- Job: sets the height of a machine frame above its floor pad, then stays there as a strut.
- The frame's foot is 20 mm thick and tapped M36 x 2. Its underside is 55 mm above the pad, adjustable by 15 mm up and down.
- Thin M36 x 2 nuts, 18 mm high, lock it above and below the foot.
- An M16 x 180 screw with a 24 mm head passes down the middle and grips 20 mm deep in the pad.
- The pad has a collar with a 38 mm bore, 20 mm high.
- Worst case, a crash at the end stops: 25 kN along the axis and 4.5 kN sideways at the foot.
- It is turned by spanner from above. 320 a year, indoors.

The M16 screw fixes the length: 180 mm less 20 mm in the pad leaves 160 mm under its head. A 17.5 mm bore lets it through, and the M36 x 2 thread fits both foot and collar.

I turn the jack from C45 hexagon bar, 60 mm across flats. The bar's own flats become the 20 mm high head, so nothing is milled. The thread runs 135 mm up from the tip and ends in a relief of 33 mm diameter, 5 mm wide. With the frame at its highest the upper nut ends 108 mm above the pad, still on full thread.

At that height the free length under the lower nut is 52 mm. Sideways load bends the hollow core with 4,500 x 52 / 3,400 = 69 MPa, and 25 kN adds about 40 MPa. C45 carries that easily. Zinc keeps the thread turning.

CAD program (CadQuery, mm):

```python
"""Jack screw. Hollow levelling screw, M36 x 2; the hold-down screw passes through it."""

import math

import cadquery as cq

CLEARANCE = {3: 3.4, 4: 4.5, 5: 5.5, 6: 6.6, 8: 9, 10: 11, 12: 13.5, 16: 17.5}
JACK_D, JACK_PITCH, JACK_L, JACK_AF, JACK_HEAD = 36, 2, 160, 60, 20
JACK_RELIEF = (33, 5)  # diameter, width


def hexagon(across, z0, z1):
    return cq.Workplane("XY", origin=(0, 0, z0)).polygon(6, across / math.cos(math.pi / 6)).extrude(z1 - z0)


bore, r, relief, neck = CLEARANCE[16] / 2, JACK_D / 2, JACK_RELIEF[0] / 2, JACK_L - JACK_HEAD
jack = (
    cq.Workplane("XZ")
    .polyline([
        (bore, 0), (r - JACK_PITCH, 0), (r, JACK_PITCH), (r, neck - JACK_RELIEF[1]),
        (relief, neck - JACK_RELIEF[1]), (relief, neck),
        (JACK_AF / 2 + 5, neck), (JACK_AF / 2 + 5, JACK_L - 3), (JACK_AF / 2 - 1, JACK_L), (bore, JACK_L),
    ])
    .close()
    .revolve(360, (0, 0, 0), (0, 1, 0))
    .intersect(hexagon(JACK_AF, 0, JACK_L))
)

result = jack
```
